A track sprocket's hub slides onto a keyed 40 mm shaft, and one bolt in the shaft's end must keep it there. This part sits between bolt and hub.

- The hub's end face is 66 mm across, with 1 mm off its outer edge. Its bore is 40 mm with a 0.5 mm chamfer, plus a 12 mm keyway reaching 23.3 mm from the centre.
- The shaft ends 1 mm below that face, so it gives no support.
- The bolt is M12 with a 26 mm flange, tightened to 40 kN.
- Mud and water reach it.
- Forty a year are needed.

The bolt's flange is smaller than the hub's bore, so the washer is really a small bridge, and bending sets its thickness. The load enters at a radius of about 10 mm and leaves at 20.5 mm, where the bore's chamfer ends. The moment in the ring is 40 kN × 10.5 mm / 2π = 67 N m.

In S235, a ring 56 mm across with a 13.5 mm hole carries 80 N m before it yields right through, if it is 8 mm thick. At 6 mm it would carry only 45 N m and dish. At 8 mm the edge of the hole may still yield a little at the first tightening, so I would tighten the bolt a second time before its thread locker sets.

With 56 mm it covers the keyway and stays inside the hub's edge. It is laser-cut from plate, tumbled and zinc-plated.

The model, in build123d:

```python
"""End washer."""

from build123d import *

CUT = Mode.SUBTRACT
CLEAR = {3: 3.4, 4: 4.5, 5: 5.5, 6: 6.6, 8: 9, 12: 13.5, 16: 16.5, 20: 22}  # ISO 273 clearance holes, but a closer one for 16
END_WASHER_D, END_WASHER_T = 56, 8


def disc(diameter, low, high, spots=((0, 0),), on=Plane.XY, mode=Mode.ADD):
    """Round bosses or holes square to a plane."""
    with Locations(*[on.location * Pos(x, y, (low + high) / 2) for x, y in spots]):
        Cylinder(diameter / 2, abs(high - low), mode=mode)


with BuildPart() as washer:
    disc(END_WASHER_D, 0, END_WASHER_T)
    disc(CLEAR[12], 0, END_WASHER_T, mode=CUT)

result = washer.part
```
